- A hollow aluminium column, 40 mm across with 3 mm side walls, is gripped between two steel channels 4 mm thick.
- Four M6 bolts pass through channels and column. This part surrounds each bolt and keeps it from squeezing the hollow column.
- The bolts are tightened to 7 N m, which gives about 5.8 kN.
- The channels must still grip the column's walls.
- The column is drilled to suit the part, which goes in from the side. Inside, nothing else comes within 7.5 mm of the bolt's axis.
- Dry interior; 400 a year.

Two 3 mm walls with a void between them would bend in under 5.8 kN. A steel tube round the bolt carries that force from channel to channel instead.

I turn it from 10 mm free-cutting bar with a 6.6 mm bore, the usual clearance for M6. After the chamfers, each end face still has 29 mm². The pressure there is about 200 MPa, below the 235 MPa yield of a mild steel channel. A thinner sleeve would dig in.

The length is 0.1 mm less than the column's measured width. The channels first close on the aluminium and grip it, then meet the sleeve, which stops further squeezing. A fixed 39.9 mm would do that only for a column of full width. An extruded one can come about 0.3 mm narrow, and at 39.7 mm such a sleeve would stand out by 0.2 mm and the channels wouldn't grip the walls at all. So each batch of columns is first measured at the bolts, and the sleeves are turned 0.1 mm shorter than the narrowest. Its width goes into the program as NARROWEST, which sets the length. The model below stands at the nominal 40 mm and so is 39.9 mm long; a column of 39.7 mm gets a sleeve of 39.6 mm.

The outside fits the free radius with 2.5 mm to spare. The 0.5 mm chamfers help it through both drilled walls, and zinc plating finishes it.

CAD program (build123d, mm):

```python
"""Crush sleeve. It keeps a bolt from squeezing the hollow column, whose width is SPINE_W."""

from build123d import *

SPINE_W = 40
NARROWEST = SPINE_W  # nominal: for each batch, put in the narrowest column's width, measured at the bolts
SLEEVE_D, SLEEVE_L = 10, NARROWEST - 0.1
CLEAR = {3: 3.4, 4: 4.5, 5: 5.5, 6: 6.6, 10: 10.5}


def outline(plane, points, radius=0):
    with BuildSketch(plane) as sketch:
        Polygon(*points, align=None)
        if radius:
            fillet(sketch.vertices(), radius)
    return sketch.sketch


def turned(*points):
    """Half a section about Z, as (diameter, z)."""
    return outline(Plane.XZ, [(d / 2, z) for d, z in points])


def pin_outline(d, length, edge=0.5):
    """A round piece from z = length down to 0, chamfered at both ends."""
    return [(d - 2 * edge, length), (d, length - edge), (d, edge), (d - 2 * edge, 0)]


with BuildPart() as part:
    revolve(turned((CLEAR[6], SLEEVE_L), *pin_outline(SLEEVE_D, SLEEVE_L), (CLEAR[6], 0)), Axis.Z)

result = part.part
```
